Inside a sprung battery probe, a small gold-plated spring carries the voltage signal, under 20 mA, down from a moving pin. A fixed part must receive that spring and pass the signal to a soldered wire below. It is held in an insulating PEEK bush with a 2.5 mm bore, 3.5 mm long; heights count from the bush's top face. The signal spring is 2.3 mm across, stands at +1 mm and pushes down with 0.4 to 1.1 N. The pin's 1.5 mm tail dips inside it to +1.5 mm, and its 2.2 mm shank to +7.5 mm. The probe's main spring, 5.4 mm inside, surrounds all this and must not be touched. The plunger, with the bush in its foot, comes down to +8.5 mm, and a steel ledge lies at -7.5 mm. With eight probes in each of 3,000 testers, 24,000 are needed a year.

The part is a cup on a stalk: the cup holds the signal spring, the stalk goes through the bush to the wire. It is round throughout and small, so I turn it from C360 brass. Gold plating keeps the spring's light contact reliable and takes solder.

The cup's bore is 2.5 mm, which leaves the spring 0.1 mm a side and lets the pin's shank enter. It is 7 mm deep, down to a 1 mm floor. Outside it measures 4 mm, 0.7 mm clear of the main spring all round, and its rim at +8 mm stays 0.5 mm below the lowered plunger.

The shank is 2.58 mm, a 0.08 mm press in the bush. A neck of 2.3 mm leaves a barb below it; the plastic closes in behind the barb and keeps the socket from being pulled out. Under the bush a 1.6 mm post stands out 2 mm for the wire and ends 2 mm above the steel ledge.

CAD program (build123d, mm):

```python
"""Sense socket. The bush's top face, from which heights count, lies at z = -18 here (SENSE_SHOULDER)."""

from build123d import *

BARREL_FLOOR = -19
BUSH_BORE = 2.5
BUSH_L = 2.5
BUSH_FLANGE_T = 1
SENSE_SHOULDER = BARREL_FLOOR + BUSH_FLANGE_T
SENSE_SOCKET_D, SENSE_SOCKET_TOP, SENSE_FLOOR = 4, -10, -17
SENSE_POST, SENSE_POST_END = 1.6, -23.5
SENSE_NECK, SENSE_NECK_Z = 2.3, (-20.6, -19.1)  # the bush closes in behind the barb
PRESS = 0.08
BORE_CHAMFER = 0.2  # chamfer at the mouths of bores


def half_section(*corners):
    """The half section of a round piece, from (diameter, height) corners."""
    with BuildSketch(Plane.XZ) as section:
        Polygon(*[(d / 2, z) for d, z in corners], align=None)
    return section.sketch


seat, end = BUSH_BORE + PRESS, BARREL_FLOOR - BUSH_L
barb, land = SENSE_NECK_Z
with BuildPart() as socket:
    revolve(half_section(
        (0, SENSE_POST_END), (SENSE_POST, SENSE_POST_END), (SENSE_POST, end), (seat - 0.4, end), (seat, barb - 0.3),
        (seat, barb), (SENSE_NECK, barb), (SENSE_NECK, land), (seat, land), (seat, SENSE_SHOULDER),
        (SENSE_SOCKET_D, SENSE_SHOULDER), (SENSE_SOCKET_D, SENSE_SOCKET_TOP), (BUSH_BORE, SENSE_SOCKET_TOP), (BUSH_BORE, SENSE_FLOOR), (0, SENSE_FLOOR)))
    chamfer(socket.edges().group_by(Axis.Z)[-1].sort_by(SortBy.RADIUS)[0], BORE_CHAMFER)

result = socket.part
```
